A welded truck mast drops between two uprights with 4 mm to spare on each side, and whatever gap the welding leaves must be filled before the bolts are tightened. On each side six M14 bolts, 100 mm apart in a vertical row, pass through 17.5 mm holes in the upright and clamp it to the mast rail with about 60 kN each. The two faces overlap in a strip 48 mm wide, and the bolts stand 20 mm behind its front edge. The filler goes in from behind, and a fitter must be able to change it later with the bolts only slackened and the mast in place. It works in a cold store at -25 °C; 150 masts a year.

The gap differs from mast to mast, so one thick packer won't do. I make the shim 2 mm thick and put two on each side for the nominal 4 mm. The same outline can be cut from 0.5 and 1 mm sheet to trim.

It is laser-cut from DC01 and zinc plated. At 68 x 570 mm it fills the full width of the overlap, stands out 20 mm behind the rail and reaches 35 mm past the end bolts, so one piece serves all six. Each bolt's force spreads through its washer and the 20 mm upright to a circle about 47 mm across. Less the slot and what lies beyond the front edge, that is roughly 12 cm², about 50 MPa, which mild sheet bears easily.

Six slots, 17.5 mm wide, open to the front edge, so the shim slides forward over bolts that are already in. They end round the bolt and leave a 39 mm strip along the back, which holds the comb together. A shim only as wide as the overlap, 48 mm, would end flush with the rail, inside the gap, and give the fitter nothing to pull. So the last 20 mm stand out behind the rail, with a 10 mm hole for a hook near each end. The upright still lies behind these holes, so the hook needs a short, square tip: it goes 4 mm deep, through both shims, and draws them out together. The sheet guard behind the mast, held by four screws, comes off first.

The model, in build123d:

```python
"""Mast shim. The mast goes in with 4 mm to spare a side. Shims, also cut from 0.5 and 1 mm, fill what the welding leaves before the bolts are drawn up.
Drawn at its place in the truck in x and z, but centred on y = 0, the truck's middle: x runs backward, z runs up from the floor, and the front edge of the overlap is at x = 435."""

from build123d import *

RAIL_DEPTH = 180
SHIM_T = 2
SOLE_Z = 285
SOLE_T = 40
SOLE_TOP = SOLE_Z + SOLE_T
RAIL_X = 393
RAIL_BACK = RAIL_X + RAIL_DEPTH / 2
MAST_BOLT_X = 455
MAST_BOLT_ZS = (485, 585, 685, 785, 885, 985)
MAST_BOLT_HOLE = 17.5
HOOK_MARGIN = 20  # stands out behind the rail, for the fitter to pull
HOOK_HOLE = 10
UPRIGHT_OUTLINE = ((435, SOLE_TOP), (666, SOLE_TOP), (666, 390), (510, 1060), (435, 1060))


def outline(plane, points, r=0):
    """A closed outline with rounded corners; a third number gives a corner its own radius."""
    with BuildSketch(plane) as sketch:
        with BuildLine():
            Polyline(*(p[:2] for p in points), close=True)
        make_face()
        for p in points:
            if radius := (p[2] if len(p) > 2 else r):
                fillet(sketch.vertices().sort_by_distance((*p[:2], 0))[0], radius)
    return sketch.sketch


def rect(plane, u0, u1, v0, v1, r=0):
    return outline(plane, ((u0, v0), (u1, v0), (u1, v1), (u0, v1)), r)


def side_plane(y=0):
    """Sketch plane (x, z)."""
    return Plane.XZ.offset(-y)


length = RAIL_BACK - UPRIGHT_OUTLINE[0][0]
with BuildPart() as part:
    with BuildSketch(side_plane()):
        add(rect(Plane.XY, RAIL_BACK - length, RAIL_BACK + HOOK_MARGIN, MAST_BOLT_ZS[0] - 35, MAST_BOLT_ZS[-1] + 35, 3))
        with Locations(*((MAST_BOLT_X - length / 2, z) for z in MAST_BOLT_ZS)):
            SlotCenterToCenter(length, MAST_BOLT_HOLE, mode=Mode.SUBTRACT)
        with Locations(*((RAIL_BACK + HOOK_MARGIN / 2, z) for z in (MAST_BOLT_ZS[0] - 15, MAST_BOLT_ZS[-1] + 15))):
            Circle(HOOK_HOLE / 2, mode=Mode.SUBTRACT)
    extrude(amount=SHIM_T / 2, both=True)

result = part.part
```
